We need the name plate for the front of an identity bracelet, 50,000 a year. It sits on top of an adult wrist and should follow it. The engraver wants a clear field of at least 25 by 5 mm, and the plate may be up to 50 mm long.

At each end it hangs on a link of 1.6 mm round wire, 5.8 mm long inside, which has to wrap some part of the plate. The link lies flat in line with the plate. Its wire then passes above and below, leaving at most 1.0 mm on either side of the plate's mid-plane. It must also be free to swing.

The chain is 7 mm wide and the plate should match it. A snag pulls along the bracelet with 50 N. Expect sweat, soap and constant skin contact. The look is polished gold, at a low price.

The link needs a closed bar to hang on, so each end has a window, 4.2 mm long and wide, behind a 1.2 mm end bar. The window is over two and a half wires long, which lets the link swing. It narrows to 2.2 mm at the bar and so keeps the wire near the middle. The plate's ends taper with it, which keeps the rims between 1.1 and 1.4 mm.

Thickness is 1.6 mm, inside the 2.0 mm that the link leaves. At 50 N the bar sees 50 × 2.2 / 4 = 27.5 N·mm, about 80 MPa; annealed 316 stainless takes 205.

The plate is 42 by 7 mm, with 30.6 mm between the windows' eased edges for the name. A 60 mm inside radius lets it follow the wrist.

It is blanked from strip, bowed, then pierced and trimmed, buffed and gold-coated. Edges are rounded to 0.3 mm for the skin and the wire.

The part in FreeCAD (millimetres):

```python
"""Plate."""

import FreeCAD as App
import Part
from FreeCAD import Vector

PLATE_L, PLATE_W, PLATE_T = 42, 7, 1.6
BOW_R = 60  # inside radius
TAPER_L, END_W, CORNER_R = 2.4, 3.2, 1.2
WINDOW_L, WINDOW_W, END_BAR, WINDOW_R = 4.2, 4.2, 1.2, 0.3
WINDOW_TAPER_L, WINDOW_END_W = 1.3, 2.2
PLATE_EDGE_R = 0.3


def plate_corners():
    """The plate's outline seen from the front, before its corners are rounded."""
    x, z = PLATE_L / 2, PLATE_W / 2
    end = [(x - TAPER_L, -z), (x, -END_W / 2), (x, END_W / 2), (x - TAPER_L, z)]
    return end + [(-u, -v) for u, v in end]


def window_corners(side):
    x = PLATE_L / 2 - END_BAR
    half = [(x - WINDOW_L, WINDOW_W / 2), (x - WINDOW_TAPER_L, WINDOW_W / 2), (x, WINDOW_END_W / 2)]
    return [(side * u, -side * v) for u, v in half] + [(side * u, side * v) for u, v in half[::-1]]


def rounded_prism(corners, radius):
    """A prism along Y with rounded corners, starting just in front of the bow."""
    points = [Vector(x, -1, z) for x, z in corners]
    prism = Part.Face(Part.makePolygon(points + points[:1])).extrude(Vector(0, PLATE_L / 2, 0))
    upright = [e for e in prism.Edges if abs(e.tangentAt(e.FirstParameter).y) > 0.99]
    return prism.makeFillet(radius, upright)


plate = rounded_prism(plate_corners(), CORNER_R)
for side in (1, -1):
    plate = plate.cut(rounded_prism(window_corners(side), WINDOW_R))

bow_base = Vector(0, BOW_R + PLATE_T, -PLATE_W)
bow = Part.makeCylinder(BOW_R + PLATE_T, 2 * PLATE_W, bow_base).cut(
    Part.makeCylinder(BOW_R, 2 * PLATE_W, bow_base)
)
plate = plate.common(bow).Solids[0]
broad_faces = sorted(plate.Faces, key=lambda face: face.Area)[-2:]
plate = plate.makeFillet(PLATE_EDGE_R, [edge for face in broad_faces for edge in face.Edges])

result = plate
Part.show(result)
```
